Could you design the pressing screw of a hand clamp for a welding table? Heights are from the face of the pad at its lower end.

The pad is 10 mm high and swivels on a ball centred at 6.5 mm. Its socket is 7.7 mm wide with a 6.8 mm mouth, and is closed over the ball once the screw is in the arm; the pad must tilt 10°. The clamp's arm is 11 mm high with a Tr10 x 2 thread, 8 mm at its crests, and the screw is fitted through it from above. At the upper end goes a plastic handle with a 7.9 mm bore, 20 mm long, which opens into a wider hollow above.

Give it at least 45 mm of stroke. A hard turn is 3 N m and makes 1.5 kN at the pad. The screw must hold when let go, and running it to the end must not force the handle off. It runs dry, among spatter. 12,000 a year.

Assembly fixes the lower end: the ball is 7.5 mm, so it passes the arm's 8 mm bore before the pad is closed over it. The neck is 5 mm, which lets the pad tilt 10° inside its mouth. At 1.5 kN the neck sees 1,500 / 19.6 = 76 MPa.

The thread's lead angle is atan(2 / (π x 9)) = 4°, so it holds from a friction of about 0.07. It runs from 17 to 65 mm and ends in a 7 mm relief for the tool.

Above that is a 12 mm flange. It meets the arm at the end of the stroke; without it the handle would meet the arm and be jacked off. Between pad and flange the stroke is 68.5 - 10 - 11 = 47.5 mm. The 8 mm shank is knurled to 8.3 to grip the handle's bore.

All of it is turned from 42CrMo4 bar bought quenched and tempered, so no later hardening distorts the thread. Blackening leaves the thread's fit alone.

The model, in build123d:

```python
"""Spindle. Its origin lies on the pad's face."""

from math import radians, tan
from build123d import *

EDGE = 0.5
SPINDLE_D, LEAD, THREAD_ROOT_D, THREAD_ROOT_W, THREAD_ANGLE = 10, 2, 7.3, 0.6, 30  # Tr10 x 2 - 7e, pitch diameter 8.8
CREST_D = SPINDLE_D - 0.2
BALL_D, BALL_Z, NECK_D = 7.5, 6.5, 5
NECK_TOP, THREAD_FROM, HANDLE_Z = 11.5, 17, 70  # above the pad's face
FLANGE_D, FLANGE_H, RELIEF_D, RELIEF_L = 12, 1.5, 7, 3.5  # a flange under the handle meets the arm, so the screw can't pull the handle off
THREAD_TO = HANDLE_Z - FLANGE_H - RELIEF_L  # the thread ends in a relief
SHANK_D, SHANK_L = 8, 22  # a straight knurl raises the shank to 8.3, drawn plain

root, over = THREAD_ROOT_D / 2, SPINDLE_D / 2
mouth = THREAD_ROOT_W / 2 + (over - root) * tan(radians(THREAD_ANGLE / 2))
first, end = NECK_TOP + LEAD / 2, HANDLE_Z + SHANK_L
with BuildSketch(Plane.XZ) as groove:
    Polygon((root, -THREAD_ROOT_W / 2), (over, -mouth), (over, mouth), (root, THREAD_ROOT_W / 2), align=None)
one_turn = sweep(groove.sketch, Helix(LEAD, LEAD, root), is_frenet=True)
with BuildPart() as spindle:
    with BuildSketch(Plane.XZ):
        Polygon((0, BALL_Z), (NECK_D / 2, BALL_Z), (NECK_D / 2, NECK_TOP), (CREST_D / 2, THREAD_FROM), (CREST_D / 2, THREAD_TO),
                (RELIEF_D / 2, THREAD_TO), (RELIEF_D / 2, THREAD_TO + RELIEF_L), (FLANGE_D / 2, THREAD_TO + RELIEF_L), (FLANGE_D / 2, HANDLE_Z),
                (SHANK_D / 2, HANDLE_Z), (SHANK_D / 2, end - EDGE), (SHANK_D / 2 - EDGE, end), (0, end), align=None)
    revolve(axis=Axis.Z)
    with Locations((0, 0, BALL_Z)):
        Sphere(BALL_D / 2)
    for turn in range(round((THREAD_TO - first) / LEAD) + 1):
        add(Pos(Z=first + turn * LEAD) * one_turn, mode=Mode.SUBTRACT)

result = spindle.part
```
